One housing has to serve three places on a cleaning robot: two track drives and a hose swivel. Each carries an overhung 20 mm shaft.

Take the mounting face as z = 0, outward positive. It sits on a plate 5 or 3 mm thick with a 50.3 mm hole; behind the thinner plate is a recess 50.1 mm wide and 4 mm deep. Four M6 screws come through the plate at x, y = ±24 mm and reach 13 to 15 mm past the face.

Two 6004 bearings (20 × 42 × 12) stand at z = 0 to 12 and 26 to 38. A 25 × 40 × 7 lip seal runs on a 25 mm sleeve between z = 38 and 52. A turning hub begins at z = 52, and a wheel leaves 145 mm free around the housing.

The belt pulls up to 1.1 kN at z = 62. Expect spray and sun. We need 450 a year.

The belt pulls outside both bearings, so the outer one takes 1.1 × (62 − 6)/26 = 2.4 kN. The housing must hold both seats in line and keep water out.

I turn it from 6061-T6 and anodise it, with the close fits masked. The bearings go in from the mounting side into a 41.98 mm seat, a light press. They stop at a shoulder at z = 38, where the bore narrows to 35 mm. A circlip behind the first bearing closes the stack. Its groove lies in the 50 mm spigot, which is 4.5 mm long and also centres the housing in the plate.

The flange is 82 mm across and 12 mm thick, which gives the M6 threads two diameters of length. The 54 mm nose leaves 6 mm of wall round the outer bearing. It ends at z = 48, 4 mm short of the hub, with the seal pressed into its mouth.

The model, in CadQuery:

```python
"""Bearing housing."""

import cadquery as cq

EDGE = 0.5  # lead-in on turned edges
BIG = (20, 42, 12)
BIG_SEAT = BIG[1] - 0.02
HOUSING_D, HOUSING_FLANGE, NOSE_D, HOUSING_L, SPIGOT_D, SPIGOT_L = 82, 12, 54, 48, 50, 4.5
HOUSING_BOLTS = [(x, y) for x in (-24, 24) for y in (-24, 24)]
CIRCLIP_GROOVE, CIRCLIP_W, SEAL_D, SEAL_W = 44.5, 1.85, 40, 7  # DIN 472 circlip 42, DIN 3760 seal 25 x 40 x 7
SLEEVE_L = 14


def bearing_housing(hole):
    """Two bearings between a circlip and a shoulder, and a lip seal in its nose; the mounting face is z = 0."""
    seat, seal = 2 * BIG[2] + SLEEVE_L, HOUSING_L - SEAL_W
    profile = [
        (BIG_SEAT / 2, -SPIGOT_L + EDGE),
        (BIG_SEAT / 2 + EDGE, -SPIGOT_L),
        (SPIGOT_D / 2 - EDGE, -SPIGOT_L),
        (SPIGOT_D / 2, -SPIGOT_L + EDGE),
        (SPIGOT_D / 2, 0),
        (HOUSING_D / 2 - EDGE, 0),
        (HOUSING_D / 2, EDGE),
        (HOUSING_D / 2, HOUSING_FLANGE - EDGE),
        (HOUSING_D / 2 - EDGE, HOUSING_FLANGE),
        (NOSE_D / 2, HOUSING_FLANGE),
        (NOSE_D / 2, HOUSING_L - 1),
        (NOSE_D / 2 - 1, HOUSING_L),
        (SEAL_D / 2 + EDGE, HOUSING_L),
        (SEAL_D / 2, HOUSING_L - EDGE),
        (SEAL_D / 2, seal),
        (35 / 2, seal),
        (35 / 2, seat),
        (BIG_SEAT / 2, seat),
    ]
    housing = cq.Workplane("XZ").polyline(profile).close().revolve(360, (0, 0), (0, 1))
    groove = cq.Workplane("XY").circle(CIRCLIP_GROOVE / 2).extrude(-CIRCLIP_W)
    bolts = cq.Workplane("XY").pushPoints(HOUSING_BOLTS).circle(hole / 2).extrude(HOUSING_FLANGE)
    return housing.cut(groove).cut(bolts)


result = bearing_housing(6)
```
